This is the outer nose and flanks of a robotic lawn mower, 30,000 a year, out in sun and rain; the datum is the ground under the rear axle's middle. It rests on six seats of the chassis 134 mm up, at 128, 138 and 128 mm to each side and 292, 220 and 142 mm forward, where screws from below pass through it into an upper cover whose bosses end at 137 mm, and on the lid 130 mm up, with screws at 32 mm to each side, 383 forward. It holds two upright charging blades 2.5 mm thick at 56 mm to each side, 363 to 395 forward, with screws 11 mm to their left, 372 forward and 137.5 up, leaves the lid free between them and the wheels, and stands above a bumper whose front is at 429 mm and which must touch a wall first, after which the nose may take 300 N. A camera stands over the middle of the nose's rear edge, 336 forward, and the water under it must drain off over the nose.

The shell has to stay outdoors and take a blow, and it needs bosses inside, so it is moulded in ASA with a 3 mm wall. Its side ledges fill the 3 mm between chassis seats and upper cover, so one screw clamps all three at each of six places. Two bosses at the nose make eight fixings, but they share 300 N evenly, at about 38 N each, only while friction holds them. Once they slip, the nose screws bear first: they have 0.25 mm of play in the lid's 4 mm holes, and the ledges' screws have 0.75 mm in the ledges and the chassis together. The two nose screws then carry the load alone until their bosses have bent 0.5 mm and the ledges help. At 8 mm thick, which is 200 mm⁴, and 19 mm long, that bend takes 3 x 2200 x 200 x 0.5 / 19³ = 96 N on each boss, and the ledges take most of the other 108 N. It puts 3 x 2200 x 4 x 0.5 / 19² = 37 MPa on the root, under ASA's yield of about 45 MPa.

At 100 mm height the nose lies near 425 mm, so the bumper moves about 4 mm before a wall reaches the shell. The skirt's edge is 100 mm up at the nose and falls to about 60 mm in front of the wheels.

Each charging blade stands in a slot 2.8 mm wide with a raised seat round it, and its foot is screwed to a boss beneath. The central opening leans 4 degrees, because the mould halves shut on each other there. A gutter 26 mm wide is sunk in the top of the nose, in the middle.

The part in build123d (millimetres):

```python
"""Shell."""

import functools
import itertools
import math
from build123d import *

WALL = 3
SKIN = 3
DRAFT, PIN_DRAFT = 1.5, 0.6
SHUT_OFF = 4
COVE = 1.5
RIB_COVE = 0.7
BOSS_D, PILOT_D, CLEAR_D = 8, 2.8, 4  # for 3.5 mm thread-forming screws
SMALL_BOSS_D = 6.5
SMALL_PILOT_D = 2.3
SHELL_RINGS = (
    ((38, -426, 50), (102, -412, 50), (147, -350, 50), (176, -283, 50), (160, -163, 50), (187, -158, 50), (187, -80, 50)),
    ((37, -424, 130), (100, -411, 130), (145, -349, 130), (174, -282, 129), (158, -161, 126), (185, -156, 124), (185, -80, 122)),
    ((32, -404, 143), (96, -391, 147), (133, -340, 146), (163, -280, 139), (153, -157, 140), (152, -122, 143), (150, -80, 145)),
    ((30, -334, 174), (80, -334, 174), (92, -314, 174), (100, -266, 174), (94, -157, 174), (94, -122, 174), (94, -80, 174)),
)
SHELL_ROUNDS = ((0.45, 0.45), (0.3, 0.24), (0.45, 0.45), (0.35, 0.22), (0.04, 0.16), (0.22, 0.12), None)
SKIRT_EDGE = ((-440, 100), (-262, 93), (-202, 98), (-195, 97), (-157, 68), (-100, 60), (-60, 60))  # y, z
FENDER_EDGE = ((-106.5, 40), (-108, 66), (-114, 92), (-120, 200))  # y, z; it leans 3 degrees at least
RECESS_RINGS = (  # the bevelled seat of the upper cover
    ((90, -350, 137), (109, -347, 137), (137, -315, 137), (157, -276, 137), (144, -90, 137), (94, -90, 137)),
    ((90, -359, 153), (112, -355, 148), (141, -319, 142), (161, -277, 138), (147, -90, 141), (88, -90, 153)),
    ((76, -410, 186), (140, -470, 186), (230, -380, 186), (250, -290, 186), (200, -90, 186), (70, -90, 186)),
)
RECESS_ROUNDS = ((0.03, 0.45), (0.45, 0.2), (0.4, 0.4), (0.45, 0.12), None, None)
SHELL_OPENING = ((92, -333.5, 3), (107.5, -292, 0), (113.5, -270, 20), (113.5, -60, 0))  # under the ledges
DRAIN_W, DRAIN_Y, DRAIN_Z = 26, -352, 167  # the gutter under the camera
NOSE_TAB_W, NOSE_TAB_Z = 16, 92
FIN_X, FIN_T = 56, 2.5
FIN_EDGE = ((-395, 154), (-378, 168), (-367, 169), (-363, 166))  # y, z
FIN_FOOT_Z = 135
FIN_FOOT = (17, 12, 11)
FIN_SCREW_Y = -372
RIM_Z = 127
NOSE_SCREW = (32, -383)
WING_SCREWS, LEDGE_Z = ((128, -292), (138, -220), (128, -142)), RECESS_RINGS[0][0][2]


def tan(degrees):
    return math.tan(math.radians(degrees))


def both(*places):
    """The places, and their mirror images on the right side."""
    return [(s * p[0], *p[1:]) for p in places for s in ((1, -1) if p[0] else (1,))]


def whole(half):
    """A symmetric outline from its left half."""
    return [*half, *((-p[0], *p[1:]) for p in reversed(half) if p[0])]


def outline(corners, grow=0.0, z=0.0, least=0.5):
    """A face through corners (x, y, radius), counter-clockwise, grown all round by grow; a radius shrinks no further than least."""
    points, stations = [Vector(c[0], c[1], z) for c in corners], []
    for k, p in enumerate(points):
        a, b = (p - points[k - 1]).normalized(), (points[(k + 1) % len(points)] - p).normalized()
        turn = math.atan2(a.cross(b).Z, a.dot(b))
        if abs(turn) < 1e-6:
            continue
        out = (a + b).cross(Vector(0, 0, 1)).normalized()
        p, r = p + out * (grow / math.cos(turn / 2)), corners[k][2] if len(corners[k]) > 2 else 0
        r = max(r + math.copysign(1, turn) * grow, least) if r else 0
        leg, sag = r * abs(math.tan(turn / 2)), math.copysign(r / math.cos(turn / 2) - r, turn)
        stations.append((p - a * leg, p - out * sag, p + b * leg, r))
    edges = []
    for k, (first, middle, last, r) in enumerate(stations):
        if (first - stations[k - 1][2]).length > 1e-6:
            edges.append(Edge.make_line(stations[k - 1][2], first))
        if r:
            edges.append(Edge.make_three_point_arc(first, middle, last))
    return Face(Wire(edges))


def oblong(width, length, radius, at=(0, 0)):
    return [(at[0] + sx * width / 2, at[1] + sy * length / 2, radius) for sx, sy in ((1, -1), (1, 1), (-1, 1), (-1, -1))]


def block(corners, z0, z1, grow=0.0, draft=DRAFT, least=0.5):
    """The outline at z0, drawn to z1; it narrows by the draft on its way."""
    if not draft:
        return Solid.extrude(outline(corners, grow, z0, least), (0, 0, z1 - z0))
    return Solid.make_loft([outline(corners, grow, z0, least).outer_wire(), outline(corners, grow - abs(z1 - z0) * tan(draft), z1, least).outer_wire()], ruled=True)


def across(profile, x0=-250, x1=250):
    """A side view (y, z) drawn across the mower."""
    return Solid.extrude(Face(Wire.make_polygon([(x0, y, z) for y, z in profile])), (x1 - x0, 0, 0))


def under(edge):
    """All that lies under a line of the side view."""
    return across([(edge[0][0], -50), *edge, (edge[-1][0], -50)])


def posts(places, d, root, tip, draft=PIN_DRAFT):
    """Round bosses or core pins along z: d across at the tip, thicker by the draft at the root."""
    wide = d / 2 + abs(tip - root) * tan(draft)
    way = (0, 0, 1 if tip > root else -1)
    if not draft:
        return [Solid.make_cylinder(d / 2, abs(tip - root), Plane((x, y, root), z_dir=way)) for x, y in places]
    return [Solid.make_cone(wide, d / 2, abs(tip - root), Plane((x, y, root), z_dir=way)) for x, y in places]


def bores(places, d, z0, z1):
    return posts(places, d, z0, z1, 0)


def pilots(places, d, mouth, floor):
    """Cored holes that narrow by the draft from d, a little way inside their mouth."""
    return posts(places, d - 2 * (abs(floor - mouth) - 4) * tan(PIN_DRAFT), mouth, floor)


def inside_edges(shape, least=30, way=1):
    """The edges where two faces meet in an inside corner, turning by more than so many degrees; with way -1, in an outside corner."""
    sides, found = {}, []
    for face in shape.faces():
        for edge in face.edges():
            sides.setdefault(edge, []).append((face, edge))
    for (a, edge), (b, _) in (pair for pair in sides.values() if len(pair) == 2):
        m, n = (face.normal_at(edge.position_at(0.5)) for face in (a, b))
        if m.get_angle(n) > least and m.cross(n).dot(edge.tangent_at(0.5)) * way < 0:
            found.append(edge)
    return ShapeList(found).sort_by(Axis((0, 0, 0), (1, math.e, math.pi)))  # along a skew line, so that no two edges tie


def root_edges(builder):
    """The inside corners that the last feature made."""
    last = set(builder.edges(Select.LAST))
    return [edge for edge in inside_edges(builder.part) if edge in last]


def ring_net(rings, rounds, inset):
    """Control points of a skin through rings of corners, set in by inset. The first and last ring stay level."""
    net = []
    for ring in rings:
        corners, row = [Vector(*p) for p in ring], []
        for k, p in enumerate(corners):
            row += [p + (corners[k - 1] - p) * rounds[k][0], p, p + (corners[(k + 1) % len(corners)] - p) * rounds[k][1]] if rounds[k] else [p]
        net.append(row)
    if not inset:
        return net
    moved = []
    for j, row in enumerate(net):
        moved.append([])
        for k, p in enumerate(row):
            ups = [net[i + 1][k] - net[i][k] for i in (j - 1, j) if 0 <= i < len(net) - 1]
            normals = [along.cross(up).normalized() for along in (p - row[k - 1], row[(k + 1) % len(row)] - p) for up in ups]
            shift = Vector()
            for _ in range(12):
                shift += sum((n * (-inset - n.dot(shift)) for n in normals), Vector()) / len(normals)
            if j in (0, len(net) - 1):
                shift += ups[0] * (((-inset if j else -1) - shift.Z) / ups[0].Z)
            moved[-1].append(p + shift)
    return moved


def ring_skin(rings, rounds, inset=0.0, symmetric=True, blend=0):
    """A faceted body with rounded corners, lofted through rings of corners. With inset: the room inside it, open below.
    With blend: the crease along the ring of that number is rounded."""
    if symmetric:
        rings, rounds = [whole(r) for r in rings], [*rounds, *(r and r[::-1] for r in reversed(rounds))]
    net, spans, k = [[*row, row[0]] for row in ring_net(rings, rounds, inset)], [], 0
    for r in rounds:
        for steps in (2, 1) if r else (1,):
            spans.append(slice(k, k + steps + 1))
            k += steps
    wires = [Wire([Edge.make_bezier(*row[s]) if len(row[s]) == 3 else Edge.make_line(*row[s]) for s in spans]) for row in net]
    if not blend:
        return Solid.make_loft(wires, ruled=True)
    low, high = ([p + (q - p).normalized() * COVE for p, q in zip(net[blend], net[blend + way])] for way in (-1, 1))
    bands = [*itertools.pairwise([*net[:blend], low]), (low, net[blend], high), *itertools.pairwise([high, *net[blend + 1:]])]
    return Solid(Shell([Face(wires[0]), Face(wires[-1]), *(Face.make_bezier_surface([row[s] for row in band]) for band in bands for s in spans)]))


@functools.cache
def shell_body(inset=0.0):
    """Nose, skirt and fenders, with the seats of the upper cover and the gutter."""
    floor = [[(x, y, z - inset + (inset > 0)) for x, y, z in RECESS_RINGS[0]], *RECESS_RINGS[1:]]
    recess = ring_skin(floor, RECESS_ROUNDS, -inset, symmetric=False)
    gutter = block(oblong(DRAIN_W, 60, 2, (0, DRAIN_Y + 20)), DRAIN_Z - inset, DRAIN_Z + 20, inset, -12)
    return ring_skin(SHELL_RINGS, SHELL_ROUNDS, inset, blend=1 if inset else 0).cut(recess, recess.mirror(Plane.YZ), gutter)


def shell_trims():
    """What is cut away below the skirt, and what above and behind it."""
    behind = across([*FENDER_EDGE, (0, FENDER_EDGE[-1][1]), (0, FENDER_EDGE[0][1])])
    return under(SKIRT_EDGE), [behind, block(whole(SHELL_OPENING), LEDGE_Z - SKIN, 200, draft=-SHUT_OFF)]


FIN_SCREWS = [(x + FIN_FOOT[2], FIN_SCREW_Y) for x in (FIN_X, -FIN_X)]


def fin_seat(x, grow=0.0):
    (y0, _), (y1, _) = FIN_EDGE[0], FIN_EDGE[-1]
    return block(oblong(FIN_T + 4, y1 - y0 + 10, 3, (x, (y0 + y1) / 2)), 130, 175, grow, 1)


below, above = shell_trims()
(y0, _), (y1, _) = FIN_EDGE[0], FIN_EDGE[-1]
nose_y = SHELL_RINGS[1][0][1]
with BuildPart() as shell:
    add(shell_body())
    add(shell_body(SKIN), mode=Mode.SUBTRACT)
    add([below, *above], mode=Mode.SUBTRACT)
    fillet(inside_edges(shell.part, 45).filter_by_position(Axis.Z, LEDGE_Z - SKIN, LEDGE_Z - 0.5), RIB_COVE)  # under the ledges
    fillet(inside_edges(shell.part).filter_by_position(Axis.Z, LEDGE_Z - 0.01, LEDGE_Z + 0.01).filter_by_position(Axis.Y, -400, RECESS_RINGS[0][3][1]), COVE)  # under the upper cover's tips
    # raised seats of the charging fins
    add([fin_seat(x).intersect(shell_body(SKIN / 2).moved(Pos(0, 0, 2.6))).solid().cut(shell_body(SKIN / 2)) for x in (FIN_X, -FIN_X)])
    # the tab that shows under the middle of the nose
    add(block(oblong(NOSE_TAB_W, 2.4, 1, (0, nose_y + 2.2)), NOSE_TAB_Z, 128, draft=-PIN_DRAFT))
    # bosses that stand on the lid, and those for the fins
    for places, d, tip in ((both(NOSE_SCREW), BOSS_D, RIM_Z + WALL), (FIN_SCREWS, SMALL_BOSS_D, FIN_FOOT_Z + FIN_T)):
        add([p.intersect(shell_body(SKIN / 2)).solid() for p in posts(places, d, 170, tip)])
        fillet(root_edges(shell), RIB_COVE)
    add(pilots(both(NOSE_SCREW), PILOT_D, RIM_Z + WALL, RIM_Z + WALL + 19), mode=Mode.SUBTRACT)
    add(pilots(FIN_SCREWS, SMALL_PILOT_D, FIN_FOOT_Z + FIN_T, FIN_FOOT_Z + FIN_T + 16), mode=Mode.SUBTRACT)
    add([block(oblong(FIN_T + 0.3, y1 - y0 + 0.4, 0, (x, (y0 + y1) / 2)), 140, 170, draft=0) for x in (FIN_X, -FIN_X)], mode=Mode.SUBTRACT)
    add(bores(both(*WING_SCREWS), CLEAR_D + 0.5, LEDGE_Z - SKIN - 1, LEDGE_Z + 0.5), mode=Mode.SUBTRACT)

result = shell.part
```
